Over the middle of a small quadcopter's body goes this lid, which also keeps the wings' pivots in their slots. In mm from the seam's centre (x across, y aft, z up), the tray meets it at z 0, 27.8 wide; end caps carry on its outline from y ±35.6, 14.7 high, with tongues 2 long beneath it at z 13.65; 1.4 tapping screws rise 3.8 above tray seats at ±10, ±26.7, z 5.15; 3.0 pivot stubs lie at x ±8.3, z -3.3, y ±29.5 to 30.7, in 3.2 slots open upward; a plug's ears at x ±6.9, y 26, z 5.15 need holding down; and an 8.3 push cap works at the centre on an ABS arm with 1.6 holes at y -15 and -18.5. An open wing forced up by hand, with 20 N at its outer edge 82.4 from the pivots, pushes its side of the rim up with as much as 150 N, and the caps' rims with as much again, indoors and dry; 200,000 a year.

ABS suits a visible lid that has to take screws and glue, and at this volume it is moulded. The wall is 1.0 mm, so the caps' tongues slip under it with 0.05 mm to spare.

Four posts run down to the tray's seats, with 1.12 mm pilot holes 4.5 mm deep for the screws. A forced wing's 150 N acts at the rim, 13.9 mm out, so the two posts beside it take 150 x 23.9 / 20 = 179 N, 90 N each, or about 5 MPa round the screws, where ABS bears some 20 MPa in shear. Ribs 1.2 mm thick tie each post to the side wall; at the tail the same ribs land on the plug's ears.

Beside the posts, four tongues 3.0 mm wide reach down into the pivot slots and stop 0.1 mm above the stubs. The wings can turn but not climb out.

The 9.2 mm hole leaves a 0.45 mm slit round the push cap. Two 1.5 mm pegs under the roof locate its arm for gluing. Everything stands along the pull, so the mould needs no slides.

CAD program (CadQuery, mm):

```python
"""Top shell, the way up it is used. z = 0 lies 11.3 mm below the seam."""

import math
import cadquery as cq

DRAFT = 0.6
WALL = 1.1
THIN = 1.0
PILOT_D = 1.12
PILOT_DEEP = 4.5
BOSS_D = 3.0
HUB_Y = 35.6
ARM_W = 9.8
ARM_H = 8
FOLD_X = 8.3
FOLD_Z = ARM_H
SLOT_W = 3.2
PLAY = 0.2
BODY_W, BODY_L, BELLY, SEAM, TOP = 27.8, 106, 1, 11.3, 26
BODY_ROUND, BODY_CHAMFER, SEAM_GAP = 4.5, 2.4, 0.1
NOTCH_IN = HUB_Y - ARM_W / 2 - PLAY
BAY_TOP = 14
DECK = BAY_TOP + WALL
SHELL_SCREW = (10, 26.7)
SHELL_SEAT = DECK + 1.35  # the top shell's posts stand here, with the screws' heads sunk in the deck
BUTTON_D = 9.2
BUTTON_PEGS = (-15, -18.5)
PEG_D = 1.5
SOCKET_W = 13


def boss(place, d, z0, z1):
    """A round boss or hole along z, d across at z0 and narrowing toward z1."""
    high = abs(z1 - z0)
    tip = d - 2 * high * math.tan(math.radians(DRAFT))
    cone = cq.Solid.makeCone(d / 2, tip / 2, high, cq.Vector(*place, z0), cq.Vector(0, 0, z1 - z0))
    return cq.Workplane(obj=cone)


def block(xs, ys, z0, z1):
    """A rib, pad or pocket between two x and two y at z0, narrowing toward z1."""
    plane = cq.Plane((sum(xs) / 2, sum(ys) / 2, z0), (1, 0, 0), (0, 0, z1 - z0))
    return (
        cq.Workplane(plane)
        .rect(abs(xs[1] - xs[0]), abs(ys[1] - ys[0]))
        .extrude(abs(z1 - z0), taper=DRAFT)
    )


def about(middle, width):
    return middle - width / 2, middle + width / 2


def flanks(half, inset):
    """A profile that is widest at the seam and leans in toward belly and top."""
    slope = math.tan(math.radians(DRAFT))
    right = [(half - inset - abs(z - SEAM) * slope, z) for z in (BELLY + inset, SEAM, TOP - inset)]
    return right + [(-x, z) for x, z in reversed(right)]


def hull(inset=0.0):
    """The body's outside as a solid, or with an inset the room in it."""
    half = BODY_W / 2 - inset + 0.1
    side = (
        cq.Workplane("YZ", origin=(-half, 0, 0))
        .polyline(flanks(BODY_L / 2, inset))
        .close()
        .extrude(2 * half)
        .edges("|X")
        .edges("<Z or >Z")
        .fillet(BODY_ROUND - inset)
        .faces("<X or >X")
        .edges()
        .chamfer(BODY_CHAMFER + 0.1 - 0.6 * inset)
    )
    front = (
        cq.Workplane("XZ", origin=(0, BODY_L, 0))
        .polyline(flanks(BODY_W / 2, inset))
        .close()
        .extrude(2 * BODY_L)
    )
    return side.intersect(front)


def hull_part(ys, z0, z1):
    """The stretch of the body between two y at height z0; its ends lean in toward z1."""
    return hull().intersect(block(about(0, 2 * BODY_W), ys, z0, z1))


SHELL_PART = about(0, 2 * HUB_Y - SEAM_GAP), TOP + 0.1, SEAM
ROOF, TONGUE_END = TOP - THIN, FOLD_Z + SLOT_W / 2

x, y = SHELL_SCREW
posts = (
    boss(SHELL_SCREW, BOSS_D + 0.3, TOP, SHELL_SEAT)
    .union(block((SOCKET_W / 2 - 0.3, BODY_W), about(y, WALL + 0.1), TOP, SHELL_SEAT))  # at the tail it holds the battery plug down
    .union(block(about(FOLD_X + 0.8, WALL + 0.1), (y, NOTCH_IN - 0.5), TOP, SHELL_SEAT))
    .union(block(about(FOLD_X, SLOT_W + 0.1), (NOTCH_IN - WALL - 0.25, NOTCH_IN + 0.15), TOP, SHELL_SEAT))
    .union(block(about(FOLD_X, SLOT_W - 0.2), (NOTCH_IN - WALL - 0.07, NOTCH_IN - 0.01), SHELL_SEAT, TONGUE_END))  # shuts the stub's slot
    .intersect(hull(WALL / 2))
    .cut(boss(SHELL_SCREW, PILOT_D, SHELL_SEAT, SHELL_SEAT + PILOT_DEEP))
    .mirror("YZ", union=True)
    .mirror("XZ", union=True)
)

button_hole = cq.Workplane("XY", origin=(0, 0, ROOF)).circle(BUTTON_D / 2).extrude(THIN)
pegs = (
    cq.Workplane("XY", origin=(0, 0, ROOF))
    .pushPoints([(0, peg_y) for peg_y in BUTTON_PEGS])
    .circle(PEG_D / 2)
    .extrude(-1.6)
    .faces("<Z")
    .edges()
    .chamfer(0.2)
)

result = hull_part(*SHELL_PART).cut(hull(THIN)).union(posts).cut(button_hole).union(pegs)
```
